The underside of a patrol drone's body keeps rain and dust off the wiring. Measured from the centre of the frame's bottom plate, on its underside (x across, y to the tail, z up), M3 threaded posts stand at (±76, ±26) and (0, ±122). The upper shell's 2 mm skin ends at z 31. Six arm roots leave at radius 155 and z 31, 60° apart from +x, rising 8.5°; each carries an O-ring of 39.8 mm outside diameter, 6 mm inward along its axis. Hangers pass down at x 61 to 90, y 37 to 77 in each quadrant, 8 mm power leads at (±26, 119), and signal plugs needing 13 mm at (±71, -12), where split rubber grommets, grooved for a 2.5 mm wall, then close the holes round the leads. A flat 110 x 176 mm cover with M3 holes at (±49, ±79) closes the belly; electronics on it stand 11 mm high within x ±38, y -61 to 52. We build 100 a year.

Six tilted arm roots and many bosses in one thin shell would need a costly mould, which 100 a year don't repay. It is sintered in PA12 and painted, with 2 mm walls.

The floor's underside, where the cover sits, lies 15 mm under the plate, which leaves 4 mm over the 11 mm electronics. An 88 x 148 mm window lets them in, and four 9 mm bosses beside it take threaded inserts for the cover.

Six 10 mm posts reach up to the plate. Each ends in a 3 mm floor with the screw's head recessed below it, so the screws clamp solid nylon.

Each arm root gets half of a 38.6 mm seat, which squeezes the O-ring by 0.6 mm all round. Along the seam a tongue 1.2 mm thick stands 4 mm up inside the upper skin with 0.4 mm of play. It locates that shell and turns rain out. Hangers and power leads have plain windows, so the belly isn't sealed there.

The model, in CadQuery:

```python
"""Lower shell. Here z counts from the ground: the plate's underside, z 0 in the brief, is at BOTTOM_Z, 567."""

import math
import cadquery as cq

ARM_COUNT = 6
DIHEDRAL = 8.5
ROOT_R, ROOT_Z = 155, 598  # where an arm's axis leaves the body
CLEAR = {2: 2.4, 2.5: 2.9, 3: 3.4}
INSERT_D = 4
PLATE_T = 2.5
BOTTOM_Z = 567
POSTS = [(x, y) for x in (76, -76) for y in (26, -26)] + [(0, 122), (0, -122)]
POST_D, POST_FLOOR = 10, 3
WALL = 2
SEAM_Z = 598
RIM_Z = 632
BELLY_Z = 552
PLAN = [(22, 155), (38, 128), (94, 96)]
HULL = [(BELLY_Z, [(14, 126), (28, 116), (82, 84)]), (565, [(19, 145), (38, 128), (94, 96)]), (584, PLAN), (RIM_Z, PLAN)]
CORNER_NACELLE = [(110, 28, 568, 628, 10, 10), (152, 28, 568, 628, 10, 10), (ROOT_R, 25, 571, 625, 9, 9)]
SIDE_TOP = 631
SIDE_NACELLE = [(84, 30, 561, SIDE_TOP, 5, 13), (100, 30, 561, SIDE_TOP, 5, 13), (130, 30, 561, SIDE_TOP, 5, 4), (141, 29, 568, SIDE_TOP, 10, 3), (152, 29, 568, SIDE_TOP, 10, 3), (ROOT_R, 26, 571, 628, 9, 3)]
NACELLE_BEADS, BEAD_H = {"side": (96, 99), "corner": (146, 152)}, 1  # a raised band round each nacelle, from radius to radius
SEAL_BORE = 38.6
CANOPY_BOSS_D = 9
TONGUE_GAP, TONGUE_T, TONGUE_H = 0.4, 1.2, 4
BELLY_WINDOW = (44, 74)
BELLY_BOSS_H = 8
BELLY_SCREWS = [(x, y) for x in (49, -49) for y in (79, -79)]
DROP_LEADS, DROP_LEAD_D, DROP_SEAT_D = [(71, -12), (-71, -12)], 13, 17
HEAD_ROOM = 6.4
LEG_Y = 57
HANGER_W = 40
HANGER_X = 90
HANGER_TOP_X = 61


def whole(quarter):
    """The outline that a quarter gives when it is mirrored about both axes."""
    side = quarter + [(x, -y) for x, y in reversed(quarter)]
    return (side + [(-x, y) for x, y in reversed(side)])[::-1]


def inset(points, by):
    """An anticlockwise outline with every side moved inward."""
    out = []
    for a, b, c in zip(points[-1:] + points[:-1], points, points[1:] + points[:1]):
        m, n = (cq.Vector(p[1] - q[1], q[0] - p[0], 0).normalized() for p, q in ((a, b), (b, c)))
        shift = (m + n) * (by / (1 + m.dot(n)))
        out.append((b[0] + shift.x, b[1] + shift.y))
    return out


def level(z):
    return cq.Workplane("XY", origin=(0, 0, z))


def rounds(plane, points, d, length):
    """Cylinders, for holes or bosses, from a plane along its normal."""
    return plane.pushPoints(points).circle(d / 2).extrude(length)


def block(x, y, z, corner):
    """A box between two values on each axis, its upright edges rounded."""
    box = cq.Workplane("XY").box(x[1] - x[0], y[1] - y[0], z[1] - z[0], centered=False)
    return box.edges("|Z").fillet(corner).translate((x[0], y[0], z[0]))


def both(half):
    return (-half, half)


def turned(body, k):
    """A body made on +x, turned to arm k."""
    return body.rotate((0, 0, 0), (0, 0, 1), 360 * k / ARM_COUNT)


def ruled_loft(sections):
    wires = [cq.Wire.makePolygon(points, close=True) for points in sections]
    return cq.Workplane(obj=cq.Solid.makeLoft(wires, True))


ORIGIN = [(0, 0)]


def nacelle_row(half, z0, z1, low, high, wall):
    """A nacelle's section, as points (y, z)."""
    half, z0, z1, low, high = half - wall, z0 + wall, z1 - wall, low - 0.6 * wall, high - 0.6 * wall
    side = [(half - low, z0), (half, z0 + low), (half, z1 - high), (half - high, z1)]
    return side + [(-y, z) for y, z in reversed(side)]


def hull(wall=0):
    """The body's skin, or with a wall the room inside it."""
    lift = {BELLY_Z: wall, RIM_Z: -wall, HULL[1][0]: wall / 2}
    skin = ruled_loft([[(x, y, z + lift.get(z, 0)) for x, y in inset(whole(plan), wall)] for z, plan in HULL])
    for k in range(ARM_COUNT):
        rows = CORNER_NACELLE if k % 3 else SIDE_NACELLE
        if wall:
            rows = rows[:-2] + [(rows[-2][0] - wall, *rows[-2][1:])]
        nacelle = ruled_loft([[(r, y, z) for y, z in nacelle_row(*section, wall)] for r, *section in rows])
        skin = skin.union(turned(nacelle, k))
    return skin


def hollow_hull():
    shell = hull()
    for k in range(ARM_COUNT):
        start, end = NACELLE_BEADS["corner" if k % 3 else "side"]
        _, *section = (CORNER_NACELLE if k % 3 else SIDE_NACELLE)[0]
        bead = cq.Workplane("YZ", origin=(start, 0, 0)).polyline(nacelle_row(*section, -BEAD_H)).close().extrude(end - start)
        shell = shell.union(turned(bead, k))
    shell = shell.cut(hull(WALL))

    tilt = math.radians(DIHEDRAL)
    across = cq.Workplane(
        cq.Plane(
            origin=(ROOT_R, 0, ROOT_Z),
            xDir=(math.sin(tilt), 0, -math.cos(tilt)),
            normal=(math.cos(tilt), 0, math.sin(tilt)),
        )
    )
    seat = rounds(across.workplane(offset=-10), ORIGIN, SEAL_BORE + 2 * WALL, 6)
    bore = rounds(across.workplane(offset=-11), ORIGIN, SEAL_BORE, 20)
    for k in range(ARM_COUNT):  # a seat for each arm's O-ring
        shell = shell.union(turned(seat, k)).cut(turned(bore, k))
    return shell


def seam_plan(wall, z, height):
    """The body's outline at its seam, so far in from the skin, extruded from z."""
    plan = level(z).polyline(inset(whole(PLAN), wall)).close().extrude(height)
    for k in range(ARM_COUNT):
        *rows, (end, half, *_), _ = CORNER_NACELLE if k % 3 else SIDE_NACELLE
        side = [(r, w - wall) for r, w, *_ in rows] + [(end - wall, half - wall)]
        nacelle = level(z).polyline([(r, -y) for r, y in side] + side[::-1]).close().extrude(height)
        plan = plan.union(turned(nacelle, k))
    return plan


def tongue(wall, z, height):
    gaps = (
        level(z)
        .polarArray(ROOT_R, 0, 360, ARM_COUNT)
        .rect(30, SEAL_BORE + 2 * (WALL + TONGUE_GAP))
        .extrude(height)
    )
    return seam_plan(wall, z, height).cut(seam_plan(WALL + TONGUE_GAP + TONGUE_T, z, height)).cut(gaps)


shell = hollow_hull().cut(level(SEAM_Z).rect(4 * ROOT_R, 4 * ROOT_R).extrude(2 * (RIM_Z - SEAM_Z)))
shell = shell.union(tongue(WALL / 2, SEAM_Z, -TONGUE_H))
shell = shell.union(tongue(WALL + TONGUE_GAP, SEAM_Z, TONGUE_H))  # it locates the upper shell, and turns rain out of the seam

under = (BELLY_Z - 1, BOTTOM_Z)
shell = (
    shell.cut(block(both(BELLY_WINDOW[0]), both(BELLY_WINDOW[1]), under, 6))
    .union(rounds(level(BELLY_Z), BELLY_SCREWS, CANOPY_BOSS_D, BELLY_BOSS_H))
    .cut(rounds(level(BELLY_Z), BELLY_SCREWS, INSERT_D, BELLY_BOSS_H - 1))
)
for x in both(25):
    shell = shell.cut(block((x - 9, x + 9), (108, 131), under, 6))  # main leads
for x in ((HANGER_TOP_X - 1, HANGER_X + 1), (-HANGER_X - 1, 1 - HANGER_TOP_X)):
    for y in both(LEG_Y):
        shell = shell.cut(block(x, (y - HANGER_W / 2 - 1, y + HANGER_W / 2 + 1), under, 1))  # hangers

shell = (
    shell.union(rounds(level(BELLY_Z), DROP_LEADS, DROP_SEAT_D, PLATE_T))  # the grommets' seats are 2.5 thick, to suit their groove
    .cut(rounds(level(BELLY_Z), DROP_LEADS, DROP_LEAD_D, PLATE_T))
    .union(rounds(level(BELLY_Z), POSTS, POST_D, BOTTOM_Z - BELLY_Z))
    .cut(rounds(level(BOTTOM_Z), POSTS, CLEAR[3], -POST_FLOOR))
    .cut(rounds(level(BOTTOM_Z - POST_FLOOR), POSTS, HEAD_ROOM, BELLY_Z - BOTTOM_Z))
)

result = shell
```
